A spring rod presses down on a conveyor's tension bar, and this is the eye that it presses on, 400 a year. The rod ends in a standard clevis with a 12 mm pin and a 12 mm gap. The clevis reaches 14 mm below the pin, and its gap is open to 24 mm above it. The bar is a steel tube 38.1 mm wide, with its top face 20.6 mm under the pin's centre. The spring's force is up to 610 N, and the bar swings through 6° while the rod stays nearly upright. The rod also carries the bar's upper stop: when the belt is run backward to clear a jam, the chain pulls the bar up against it, and at the motor's peak torque the eye takes about 5 kN.

At 610 N the pin bears on the eye with only 5 N/mm², and at 5 kN with 44, which is still little for mild steel, so the clevis sets the size rather than the load. The lug is laser-cut from 9.53 mm steel, which leaves 2.5 mm of side play in the gap for weld distortion and the bar's swing.

It is 32 mm wide with a round top of 16 mm radius about the pin. That stays 8 mm short of the gap's floor at any angle. The hole is drilled to 12.2 mm after cutting, for a smooth seat.

The square foot stands on the tube and is welded all round. Between the clevis's tips and the tube 6.6 mm remain, enough for the swing.

The model, in OpenSCAD:

```openscad
// Rod lug.

$fn = 96;

PLATE_10 = 9.53;
BAR_H = 50.8;
ROD_PIN_AT = [1000, 46];
ROD_LUG_W = 32;
ROD_LUG_HOLE = 12.2;

foot = BAR_H / 2 - ROD_PIN_AT[1];
r = ROD_LUG_W / 2;

rotate([90, 0, 90])
    linear_extrude(PLATE_10, center = true)
        difference() {
            union() {
                circle(r);
                translate([-r, foot]) square([ROD_LUG_W, -foot]);
            }
            circle(d = ROD_LUG_HOLE);
        }
```
